A driverless truck has a sheet-steel control box across its top. This cap closes the box's left end, as seen from its front. Datum: the lower rear corner of the box, taken as sharp, measured forward and up.

- The box is 157 deep and 433 high. Its lid overhangs to 170 above 355. Cover the raw sheet edges.
- Emergency stop button at 107 forward, 68 up: 22 mm type for a panel up to 6 mm, contacts behind it 38 mm across.
- A stick-on radio antenna, 16 x 60, upright at 53 forward, 68 up. It must be out of sight and able to transmit.
- A light window, 26 x 256 with round ends, upright at 77 forward, 239 up. Its lens has a rim of 3 mm all round and goes in from behind.
- The end wall is 2 mm steel, reached from inside during assembly. It has four 4.5 mm holes for the cap's screws, at 25 and 130 forward, 130 and 390 up. Behind button and antenna it has an opening 54 high with round ends, from 26 to 134 forward and centred 68 up. The button's contacts pass through it, as they reach 47 behind the cap's outer face.
- No screws visible outside. The button may be struck hard.
- 200 a year.

The antenna decides the material: behind steel it would be deaf, so the cap is plastic. I choose ABS, which is tough enough for a struck button. At 200 a year a mould of this size doesn't pay, so the cap is milled from 20 mm sheet.

Everything is milled from the inner face and leaves a 4 mm skin outside. The button clamps on that skin, in a pocket of 54 mm that gives its contacts and nut room. The antenna is stuck to the back of the skin in a slot 26 mm wide. The light's window goes right through, with a recess 32.4 mm wide behind it for the lens's rim.

The rest stays 20 mm thick. Four blind pilot holes, 3.4 mm and 14 deep, take self-tapping screws from inside the box. The outline stands 6 mm past the box in front and 5 mm below, which hides the sheet's edges.

The part in FreeCAD (millimetres):

```python
"""Left end cap. The origin is the brief's datum, on the cap's inner face: forward is -x, up is +y, and the outer face lies at z = -20."""

import math
import FreeCAD as App
import Part
from FreeCAD import Vector

BOX_H = 433
BOX_DEEP = 157
BOX_COVER_R = 85
LID_DEEP, LID_DROP, LID_LIP = 170, 78, 96
END_T, END_SKIN = 20, 4
END_SCREWS = ((-25, 130), (-25, 390), (-130, 130), (-130, 390))
STRIP_AT, STRIP_W, STRIP_L, STRIP_FLANGE = (-77, 239), 26, 256, 3
BOX_STOP = (-107, 68)
BOX_BUTTON = (-53, 68)
BUTTON_HOLE = 22.3
ANTENNA, ANTENNA_POCKET = (16, 60), 26  # width and height, and the width of its pocket; on this cap its middle is at BOX_BUTTON
SIDES = (-1, 1)
DOWN = Vector(0, 0, -1)


def tan(a):
    return math.tan(math.radians(a))


def shifted(points, x, y):
    return [(x + u, y + v) for u, v in points]


def outline(points):
    """A face through points (x, y, corner radius)."""
    corners = []
    for i, (x, y, r) in enumerate(points):
        p = Vector(x, y, 0)
        before = (Vector(*points[i - 1][:2], 0) - p).normalize()
        after = (Vector(*points[(i + 1) % len(points)][:2], 0) - p).normalize()
        half = before.getAngle(after) / 2
        reach = r / math.tan(half)
        middle = p + (before + after).normalize() * (r / math.sin(half) - r)
        corners.append((p + before * reach, middle, p + after * reach))
    edges = []
    for i, (start, middle, end) in enumerate(corners):
        edges.append(Part.LineSegment(corners[i - 1][2], start).toShape())
        edges.append(Part.Arc(start, middle, end).toShape())
    return Part.Face(Part.Wire(edges))


def slot(a, b, width, depth):
    """A slot down from z = 0, with its round ends centred on a and b."""
    a, b = Vector(*a, 0), Vector(*b, 0)
    along = (b - a).normalize() * (width / 2)
    side = Vector(-along.y, along.x, 0)
    wire = Part.Wire([
        Part.Arc(a + side, a - along, a - side).toShape(),
        Part.LineSegment(a - side, b - side).toShape(),
        Part.Arc(b - side, b + along, b + side).toShape(),
        Part.LineSegment(b + side, a + side).toShape(),
    ])
    return Part.Face(wire).extrude(DOWN * depth)


def hole(d, depth, at):
    return Part.makeCylinder(d / 2, depth, Vector(*at, 0), DOWN)


def drilled(d, depth, at):
    """Blind holes down from z = 0, with the drill's point."""
    point = d / 2 / tan(59)
    tools = []
    for x, y in at:
        tools.append(hole(d, depth, (x, y)))
        tools.append(Part.makeCone(d / 2, 0, point, Vector(x, y, -depth), DOWN))
    return tools


STRIP_ENDS = [(STRIP_AT[0], STRIP_AT[1] + s * (STRIP_L - STRIP_W) / 2) for s in SIDES]
END_OUTLINE = [(0, -5, 28), (0, BOX_H, 3), (-LID_DEEP, BOX_H, 4), (-LID_DEEP, BOX_H - LID_DROP, 6), (-BOX_DEEP - 6, BOX_H - LID_LIP, 6), (-BOX_DEEP - 6, -5, BOX_COVER_R + 6)]
STOP_POCKET, END_PILOT = 54, 3.4
ANTENNA_ENDS = shifted([(0, s * (ANTENNA[1] - ANTENNA[0]) / 2) for s in SIDES], *BOX_BUTTON)

deep = END_T - END_SKIN
part = outline(END_OUTLINE).extrude(DOWN * END_T)
cuts = [
    slot(*STRIP_ENDS, STRIP_W, END_T),
    slot(*STRIP_ENDS, STRIP_W + 2 * STRIP_FLANGE + 0.4, deep),
    *drilled(END_PILOT, 14, END_SCREWS),
    hole(BUTTON_HOLE, END_T, BOX_STOP),
    hole(STOP_POCKET, deep, BOX_STOP),
    slot(*ANTENNA_ENDS, ANTENNA_POCKET, deep),
]
for tool in cuts:
    part = part.cut(tool)

result = part.removeSplitter()
Part.show(result)
```
